A technician lifts a 470 g backup unit off two host power pins with one hand, and this part is the handle. The datum is on the front edge of the unit's circuit board, at the handle's centre.

- The pins are 28.5 mm to the left and 27.5 mm to the right, 4.4 mm back.
- Free height under the board: 4 mm to the host's floor.
- An M2 screw with a 5 mm washer comes up through the board 2.2 mm to the left, 15.5 mm back, and can clamp this part.
- Blocks under the board start 23.5 mm to the left and 22.5 mm to the right.
- Up to 20 mm of room in front of the edge.
- Pull: 30 N upwards.
- Flame rating V-0; 50,000 a year.

Lying flat under the board, a film handle takes almost none of the 4 mm. When pulled up it bends round the board's edge, so its root is loaded in shear instead of being peeled off.

It is 0.5 mm polycarbonate film, V-0 grade, cut with a steel-rule die. The grip is 25 mm wide and stands 15.3 mm forward, with a rounded end.

A root 21 mm wide and 6.5 mm long is stuck to the board. A 9.2 mm strap runs back to the screw as a second hold. Beside its 3 mm hole, 6.2 × 0.5 = 3.1 mm² remains. If the glue lets go, 30 N gives 9.7 MPa there, well below the film's yield near 60 MPa.

Two 6 × 3 mm slots at the board's edge halve the width, so the tab bends there.

The model, in CadQuery:

```python
"""Pull tab."""

import cadquery as cq

SINK_X = 5.2
SINK_Y = 15.5
FINS = 10
FIN_PITCH = 3.1
SINK_SCREW_X = (FINS - 2) * FIN_PITCH / 2
SINK_SCREWS = [(SINK_X + s * SINK_SCREW_X, SINK_Y) for s in (-1, 1)]
TAB_X, TAB_T, TAB_W, TAB_NECK, TAB_TIP, TAB_ARC, TAB_SHOULDER = -5, 0.5, 25, 21, 15.3, 7.2, 3.5
TAB_SLOT, TAB_SLOT_PITCH, TAB_SLOT_Y = (6, 3), 9, -1.3  # slots 3 wide for the steel rule
TAB_ROOT, STRAP_W, STRAP_HOLE = 6.5, 9.2, 3  # an adhesive root under the board, and a strap that the M2 screw clamps to the board

side = [(TAB_W / 2, TAB_ARC - TAB_TIP), (TAB_W / 2, -TAB_SHOULDER), (TAB_NECK / 2, 0), (TAB_NECK / 2, TAB_ROOT)]
corners, screw_x = side + [(-x, y) for x, y in reversed(side)], SINK_SCREWS[0][0] - TAB_X

strap = (
    cq.Workplane("XY")
    .center(screw_x, SINK_Y / 2)
    .slot2D(SINK_Y + STRAP_W, STRAP_W, 90)
    .extrude(TAB_T)
)
hole = cq.Workplane("XY").center(screw_x, SINK_Y).circle(STRAP_HOLE / 2).extrude(TAB_T)
slots = (
    cq.Workplane("XY")
    .center(0, TAB_SLOT_Y)
    .rarray(TAB_SLOT_PITCH, 1, 2, 1)
    .slot2D(*TAB_SLOT)
    .extrude(TAB_T)
)

tab = (
    cq.Workplane("XY")
    .polyline(corners)
    .threePointArc((0, -TAB_TIP), corners[0])
    .close()
    .extrude(TAB_T)
    .union(strap)
    .edges("|Z")
    .filter(lambda e: e.Center().y < SINK_Y / 2)
    .fillet(0.6)
    .cut(hole)
    .cut(slots)
)

result = tab
```
